The turret turns on a robot's pedestal and carries its arm. Datum: vertical axis J1 at its reducer's top face; x forward, y to the far side.

- J1 reducer below: case 208 mm, twelve M10 on 184. Its motor stands above, at z = 28: pilot 95, four M6 on 140, body 115 square.
- J2 lies along y at x = 315, z = 233. An equal reducer seats at y = 6, facing far; an equal motor at y = -22, facing near.
- The lower arm's 288 mm eye turns beyond y = 136.
- A fixed stop at x = -20, y = -124 has upright pads 10 mm to each side, from z = -65 to -52. Meet them at 171 degrees each way.
- Rear cable box at x = -150: four M6 at y = ±41, z = 20 and 56; two 24 mm lead holes at y = ±16, z = 50; an M4 earth screw at y = 0, z = 20.
- Zero grooves, where one 6 mm pin must lie across each joint: the stop's at x = -20, y = -139; the upright arm's at x = 341, z = 389.

Each reducer peaks at 2,800 N m. Coolant falls on it from above. We need 60 a year, without permanent moulds.

Two reducers at right angles need one stiff body, and this one sits close to J1, where weight costs little. That points to ductile iron, sand-cast on its side with cores.

A round pot of 148 mm radius with an 11 mm wall surrounds the J1 motor. Its rim drops from 224 mm at the front to about 78 at the back, which leaves the motor's leads within reach. A hollow neck joins it to the J2 boss, 145 mm in radius and ending at y = 134, 2 mm short of the arm.

Motor and reducer share a 28 mm wall at each axis, and both seats are bored in one set-up so that the pinion runs true. Each M10 carries 2,800 / 0.092 / 12 = 2.5 kN.

The skirt ends at z = -50, 2 mm above the stop. Only a cast lug reaches down to -62, with flanks angled to lie flat on the pads. Four 6.6 mm holes drain the pot's cast floor. The motor's seat lies 3 mm lower, and the holes can't move in to it because the reducer's case is below. With the holes alone, 3 mm of coolant would stand round the motor's flange and the M10 heads. So a groove 8 mm wide leads from the seat to each hole, 1 mm below the seat and 4 mm below the cast floor.

A half-round zero groove for J1 on the band's flat would lie at y = -147, 8 mm further out than the stop's, so one pin couldn't lie in both and J1 couldn't be mastered. The groove is therefore a slot 6.4 mm wide that runs in to y = -139 and is open to the near side.

CAD program (CadQuery, mm):

```python
"""Turret."""

import math
import cadquery as cq

SHOULDER_X, SHOULDER_Z = 315, 930  # J2 ahead of J1 and above the floor
DRAFT = 1.2  # of the castings
STOCK = 3  # cast on where a face is machined
LEAD = 0.5  # chamfer into a seat
PITCH = {3: 0.5, 4: 0.7, 5: 0.8, 6: 1, 8: 1.25, 10: 1.5, 12: 1.75, 16: 2}
CLEAR = {3: 3.4, 4: 4.5, 5: 5.5, 6: 6.6, 8: 9, 10: 11, 12: 13.5, 16: 17.5}
ZERO_SLOT, ZERO_L = 6.4, 14  # each axis is mastered by a 6 mm pin laid in a groove on both sides of its joint
COLUMN_TOP = 551
HEAD_T = 24
BASE_T = 24
BASE_RECESS = 2
J1_RANGE, J1_OVERRUN = 170, 1  # degrees each way, and on to the stop
STOP_AT, STOP_SIZE = (-20, -124), (22, 28, 46)  # the post bears J1's peak torque; struck at full speed it bends, takes up 600 J and is replaced
STOP_HEAD, BUFFER_T = (14, 13), 3  # between two rubber pads

GEAR_OD, GEAR_L = 208, 100
GEAR_PCD, GEAR_SCREW = 184, 10  # of the case's twelve screws
CARRIER = 160
CASE_SCREWS = 12
GEAR_WALL, GEAR_PILOT = 28, 6  # wall between motor and reducer, and the depth of the reducer's seat
GREASE_TURN = 15
GREASE_DEEP = 9.5
GREASE_SINK, SINK_PILOT, SINK_INSET, SINK_FLANK = 12, 4, 5, 3.5  # a countersink so far inside the carrier's rim; a grease way starts so far from its middle
TURRET_Z = COLUMN_TOP + HEAD_T + BASE_T - BASE_RECESS + GEAR_L
POT_R, POT_WALL, POT_BAND, POT_BOTTOM, POT_TOP = 148, 11, 151, -22, 224
SKIRT_R, SKIRT_Z, SKIRT_CAST, SKIRT_WALL = 137, -50, -68, 15
SKIRT_NOTCH, NOTCH_Z = 60, -24  # on the near side
LUG_Z, LUG_R, LUG_BOSS = -62, 107, 32  # a lug under the skirt meets the stop block
POT_RIM = [(-160, 74), (-110, 88), (-30, 134), (60, 194), (125, POT_TOP)]  # side view of the scoop's rim
NECK_NEAR, NECK_FAR, NECK_HEEL, NECK_WALL, NECK_BLEND, NAPE_R = -68, 100, 196, 8, 28, 14
BOSS_R, BOSS_WALL, BOSS_NEAR, BOSS_FAR = 145, 8, -71, 134
J2_MOTOR_Y = -22
J2_Z = round(SHOULDER_Z - TURRET_Z)
SEAT_D = 206  # spot face under a motor and its ring of screws
BOX_PAD_X, BOX_PAD_HALF, BOX_PAD_Z = -150, 52, (8, 68)
BOX_SCREWS, BOX_LEADS, LEAD_HOLE = [(y, z) for y in (-41, 41) for z in (20, 56)], [(-16, 50), (16, 50)], 24
MARK_FLAT, MARK_HALF, MARK_Z = -146, 30, -6  # flat for the zero mark on the band
DRAIN_D, DRAIN_PCD = 6.6, 230  # in the scoop's floor
DRAIN_GROOVE = (8, 1)  # from the motor's seat to each drain: width, and depth below the seat
MARK_X = (2, 50)
MARK_L = 30
MARK_H = 10
MOTOR_PILOT = 95
MOUNT_PCD = 140
MOUNT_SCREW = 6
PASSAGE_D = 3.3
BOX_EARTH = (0, 20)


def sin(degrees):
    return math.sin(math.radians(degrees))


def cos(degrees):
    return math.cos(math.radians(degrees))


def facing(way, x=0, y=0, z=0):
    """A plane through x, y, z whose normal points that way."""
    normal = {"X": (1, 0, 0), "Y": (0, 1, 0), "Z": (0, 0, 1)}[way[1]]
    return cq.Plane((x, y, z), (0, 1, 0) if way[1] == "X" else (1, 0, 0), cq.Vector(normal) * (1 if way[0] == "+" else -1))


def raised(face, by):
    return cq.Plane(face.origin + face.zDir * by, face.xDir, face.zDir)


def ring(pcd, count, start=0):
    return [(pcd / 2 * cos(start + 360 * k / count), pcd / 2 * sin(start + 360 * k / count)) for k in range(count)]


def flipped(places):
    """Places on a face, as seen from its other side."""
    return [(u, -v) for u, v in places]


def outline(points):
    """A closed sketch through points. A point with a third number has a corner of that radius."""
    corners = [p[:2] for p in points]
    sketch = cq.Sketch().polygon([*corners, corners[0]])
    for p in points:
        if len(p) > 2:
            sketch = sketch.vertices(cq.selectors.NearestToPointSelector((p[0], p[1], 0))).fillet(p[2]).reset()
    return sketch


def turned(profile, plane):
    """Revolves a profile of (radius, height) about the plane's normal."""
    half = cq.Plane(plane.origin, plane.xDir, plane.yDir * -1)
    return cq.Workplane(half).placeSketch(outline(profile)).revolve(360, (0, 0, 0), (0, 1, 0))


def seat(face, d, depth, lead=LEAD):
    """A round seat sunk in a face, with its lead-in."""
    mouth = [(d / 2, -lead), (d / 2 + lead, 0)] if lead else [(d / 2, 0)]
    return turned([(0, -depth), (d / 2, -depth), *mouth, (0, 0)], face)


def drill(body, face, at, d, depth):
    """Cuts a pattern of holes; the face's normal points out of the metal."""
    return body.copyWorkplane(cq.Workplane(face)).pushPoints(at).hole(d, depth)


def tapped(body, face, at, m, depth):
    pilot = math.ceil(round((m - PITCH[m]) * 10, 3)) / 10
    return drill(drill(body, face, at, pilot, depth + 3 * PITCH[m]), face, at, m, depth)


J1_MARK = (STOP_AT[0], STOP_AT[1] - STOP_SIZE[1] / 2 - 1)
J1_MOTOR, J1_SEAT = facing("+Z", z=GEAR_WALL), facing("-Z")
J2_MOTOR, J2_SEAT = facing("-Y", SHOULDER_X, J2_MOTOR_Y, J2_Z), facing("+Y", SHOULDER_X, J2_MOTOR_Y + GEAR_WALL, J2_Z)
BOX_PAD = facing("-X", BOX_PAD_X)
MARK_AT = (sum(MARK_X) / 2, BOSS_R + MARK_H + 1)


def grease_ways(body, face):
    """From each countersink to the floor of its port"""
    inners = ring(CARRIER - 2 * (SINK_INSET - SINK_FLANK), 2, GREASE_TURN)
    for inner, outer in zip(inners, ring(GEAR_PCD, 2, GREASE_TURN)):
        start = face.toWorldCoords((*inner, GREASE_SINK / 2 - SINK_FLANK - GEAR_WALL))
        way = face.toWorldCoords((*outer, -GREASE_DEEP - 1)) - start
        body = body.cut(cq.Workplane(obj=cq.Solid.makeCylinder(PASSAGE_D / 2, round(way.Length) + 3, start - way.normalized() * 3, way)))
    return body


def gear_seats(body, motor, back, lead=LEAD):
    """Spot face and pilot for a motor on one side of a wall, and the reducer's seat on the other."""
    body = body.cut(seat(raised(motor, STOCK), SEAT_D, STOCK, 0))
    body = body.cut(seat(motor, MOTOR_PILOT, GEAR_WALL))
    body = body.cut(seat(raised(back, GEAR_PILOT), GEAR_OD, GEAR_PILOT, lead))
    body = drill(body, motor, ring(GEAR_PCD, CASE_SCREWS), CLEAR[GEAR_SCREW], GEAR_WALL)
    body = tapped(body, motor, ring(MOUNT_PCD, 4, 45), MOUNT_SCREW, 16)
    # grease inlet and outlet, between the case's screws
    body = tapped(body, motor, ring(GEAR_PCD, 2, GREASE_TURN), 5, GREASE_DEEP)
    # in the floor of the reducer's seat, inside the case's O-ring: each grease way is drilled square to the flank of one
    sinks = flipped(ring(CARRIER - 2 * SINK_INSET, 2, GREASE_TURN))
    body = body.copyWorkplane(cq.Workplane(back)).pushPoints(sinks).cskHole(SINK_PILOT, GREASE_SINK, 90, GREASE_SINK / 2 + 1)
    return grease_ways(body, motor)


def mark_outline():
    left, right, top = SHOULDER_X + MARK_X[0], SHOULDER_X + MARK_X[1], J2_Z + BOSS_R + MARK_H
    return outline([(left, J2_Z + BOSS_R - 7), (right, J2_Z + BOSS_R - 16), (right, top, 4), (left, top, 4)])


def lug_outline():
    """Each flank lies flat on its buffer at the end of J1's overrun."""
    reach = STOP_HEAD[0] / 2 + BUFFER_T
    points = []
    for way in (-1, 1):
        x, turn = STOP_AT[0] + way * reach, way * (J1_RANGE + J1_OVERRUN)
        for y in (-POT_R, 8 - LUG_R)[::way]:
            points.append((x * cos(turn) - y * sin(turn), x * sin(turn) + y * cos(turn)))
    return points


def turret_shell():
    """The turret's outside as cast, with the scoop and the neck still full."""
    slope = math.tan(math.radians(DRAFT))
    reach = math.dist((NECK_HEEL, POT_BOTTOM), (SHOULDER_X, J2_Z))
    rise = math.degrees(math.atan2(J2_Z - POT_BOTTOM, SHOULDER_X - NECK_HEEL) - math.asin((BOSS_R - 2) / reach))
    chin = (SHOULDER_X + (BOSS_R - 2) * sin(rise), J2_Z - (BOSS_R - 2) * cos(rise))  # where the neck runs into the boss
    nape = SHOULDER_X - BOSS_R + 1.5

    def side(y):
        drop = abs(y) * slope
        x, z = nape + drop - NAPE_R, POT_TOP - drop
        return (
            cq.Workplane("XZ", origin=(0, y, 0))
            .spline([(u, v - drop) for u, v in POT_RIM], tangents=[(1, 0.2), (1, 0)])
            .lineTo(x, z)
            .threePointArc((x + NAPE_R * sin(40), z + NAPE_R * (1 - cos(40))), (x + NAPE_R * sin(80), z + NAPE_R * (1 - cos(80))))
            .lineTo(SHOULDER_X, POT_TOP + NAPE_R - drop)
            .lineTo(chin[0] - drop, chin[1] + drop)
            .lineTo(NECK_HEEL - drop, POT_BOTTOM + drop)
            .lineTo(POT_RIM[0][0], POT_BOTTOM + drop)
            .close()
            .val()
        )

    def on_rim(edge):
        middle, box = edge.positionAt(0.5), edge.BoundingBox()
        return abs(math.hypot(middle.x, middle.y) - POT_R) < 0.1 and box.zmin > POT_RIM[0][1] - 10 and box.xlen > 5

    plan = (
        cq.Sketch()
        .circle(POT_R)
        .push([((SHOULDER_X + BOSS_R) / 2, (NECK_NEAR + NECK_FAR) / 2)])
        .rect(SHOULDER_X + BOSS_R, NECK_FAR - NECK_NEAR)
        .reset()
        .clean()
        .vertices(cq.selectors.BoxSelector((1, -POT_R, -1), (POT_R - 1, POT_R, 1)))
        .fillet(NECK_BLEND)
        .reset()
    )
    shell = cq.Workplane("XY", origin=(0, 0, POT_BOTTOM - 5)).placeSketch(plan).extrude(POT_TOP + 40)
    sides = cq.Solid.makeLoft([side(y) for y in (-POT_R - 10, 0, POT_R + 10)], True)
    shell = shell.intersect(cq.Workplane(obj=sides))
    shell = shell.edges().filter(on_rim).fillet(5)
    shell = shell.union(turned([(0, SKIRT_CAST), (SKIRT_R - 1, SKIRT_CAST), (SKIRT_R + 1, POT_BOTTOM - 5, 3), (POT_BAND, POT_BOTTOM - 2, 8), (POT_BAND, 0, 6), (POT_R - 6, 9), (0, 9)], facing("+Z")))

    near, far, hollow = -BOSS_NEAR, -BOSS_FAR - STOCK, BOSS_R - BOSS_WALL - 3
    shoulder = facing("-Y", SHOULDER_X, 0, J2_Z)
    shell = shell.union(turned([(0, far), (BOSS_R + far * slope, far), (BOSS_R, 0), (BOSS_R - near * slope, near, 5), (0, near)], shoulder))
    floor, back, eye = -J2_MOTOR_Y + STOCK, -J2_MOTOR_Y - GEAR_WALL - GEAR_PILOT, MOTOR_PILOT / 2 - STOCK
    shell = shell.cut(turned([(0, near), (hollow + 1, near), (hollow - 1, floor, 6), (eye, floor), (eye - 1, 0), (eye, back), (hollow - 3, back, 8), (hollow + 1, far), (0, far)], shoulder))

    low, high = BOX_PAD_Z
    pad = (
        cq.Workplane("XZ")
        .polyline([(BOX_PAD_X - STOCK, low), (-POT_R + 20, low), (-POT_R + 20, high), (BOX_PAD_X - STOCK, high)])
        .close()
        .extrude(BOX_PAD_HALF, taper=DRAFT)
        .mirror("XZ", union=True)
    )
    mark = cq.Workplane("XZ", origin=(0, BOSS_FAR - 2 - MARK_L, 0)).placeSketch(mark_outline()).extrude(-MARK_L, taper=DRAFT)
    return shell.union(pad).union(mark)


def turret_rooms():
    """What cores keep free: the scoop with the skirt's inside, and the neck."""
    inner, eye = POT_R - POT_WALL, MOTOR_PILOT / 2 - STOCK
    scoop = turned([(0, SKIRT_CAST), (SKIRT_R - SKIRT_WALL + 1, SKIRT_CAST), (SKIRT_R - SKIRT_WALL - 1, -GEAR_PILOT, 4), (eye, -GEAR_PILOT), (eye, GEAR_WALL + STOCK), (inner, GEAR_WALL + STOCK, 10), (inner, POT_TOP + 2), (0, POT_TOP + 2)], facing("+Z"))
    boss = (
        cq.Workplane("XY", origin=(0, LUG_R + 15, SKIRT_CAST))
        .rect(LUG_BOSS, 30)
        .extrude(-SKIRT_CAST)
        .edges("|Z")
        .fillet(5)
        .rotate((0, 0, 0), (0, 0, 1), math.degrees(math.atan(STOP_AT[0] / -STOP_AT[1])))
    )

    low, high = POT_BOTTOM + NECK_WALL + 2, POT_TOP - NECK_WALL - 2
    window = (
        outline([(POT_R + 4, low), (NECK_HEEL - 5, low), (SHOULDER_X + 30, low + 108), (SHOULDER_X, high), (POT_R + 4, high)])
        .push([(SHOULDER_X, J2_Z)])
        .circle(BOSS_R + 1, mode="s")
        .reset()
        .vertices()
        .fillet(6)
        .reset()
    )
    neck = cq.Workplane("XZ", origin=(0, NECK_FAR, 0)).placeSketch(window).extrude(NECK_FAR - NECK_NEAR - NECK_WALL)
    return scoop.cut(boss), neck


scoop, neck = turret_rooms()
turret = turret_shell().cut(scoop).cut(neck)

# the skirt's lower edge, with the lug left standing
turret = turret.cut(seat(facing("-Z", z=SKIRT_CAST), 2 * POT_R, LUG_Z - SKIRT_CAST, 0))
turret = turret.cut(cq.Workplane("XY", origin=(0, 0, SKIRT_Z)).rect(3 * POT_R, 3 * POT_R).polyline(lug_outline()).close().extrude(SKIRT_CAST - SKIRT_Z))
turret = turret.cut(cq.Workplane("XY", origin=(0, -SKIRT_R - 5, NOTCH_Z)).rect(SKIRT_NOTCH, 70).extrude(SKIRT_CAST - NOTCH_Z))

# machined faces
turret = turret.cut(seat(facing("+Y", SHOULDER_X, BOSS_FAR + STOCK, J2_Z), 2 * BOSS_R + 10, STOCK, 0))
turret = turret.cut(cq.Workplane(BOX_PAD).rect(2 * BOX_PAD_HALF + 20, 2 * BOX_PAD_Z[1] + 2).extrude(10))
turret = turret.cut(cq.Workplane("XY", origin=(0, MARK_FLAT - 5, MARK_Z)).rect(4 * MARK_HALF, 10).extrude(-30))
turret = gear_seats(turret, J1_MOTOR, J1_SEAT, 0)  # the reducer's case has the lead-in
turret = gear_seats(turret, J2_MOTOR, J2_SEAT)

# J1's zero mark lies in line with the stop's, and is open to the near side so that the pin can be laid in
turret = turret.cut(cq.Workplane("XY", origin=(J1_MARK[0], J1_MARK[1] - 10, NOTCH_Z)).slot2D(20 + ZERO_SLOT, ZERO_SLOT, 90).extrude(MARK_Z - NOTCH_Z))

# grooves lead from inside the rim of the motor's seat to the drains
width, fall = DRAIN_GROOVE
near, far = SEAT_D / 2 - width / 2, DRAIN_PCD / 2
turret = turret.cut(cq.Workplane(raised(J1_MOTOR, -fall)).polarArray((near + far) / 2, 45, 360, 4).slot2D(far - near + width, width).extrude(fall + STOCK + 1))

turret = tapped(turret, BOX_PAD, flipped(BOX_SCREWS), 6, 9)
turret = drill(turret, BOX_PAD, flipped(BOX_LEADS), LEAD_HOLE, POT_WALL + 6)
turret = tapped(turret, BOX_PAD, flipped([BOX_EARTH]), 4, 9)
turret = drill(turret, raised(J1_MOTOR, STOCK + 1), ring(DRAIN_PCD, 4, 45), DRAIN_D, GEAR_WALL + GEAR_PILOT + STOCK + 3)
turret = drill(turret, facing("+Y", SHOULDER_X, BOSS_FAR - 2, J2_Z), flipped([MARK_AT]), ZERO_SLOT, ZERO_L)

result = turret
```
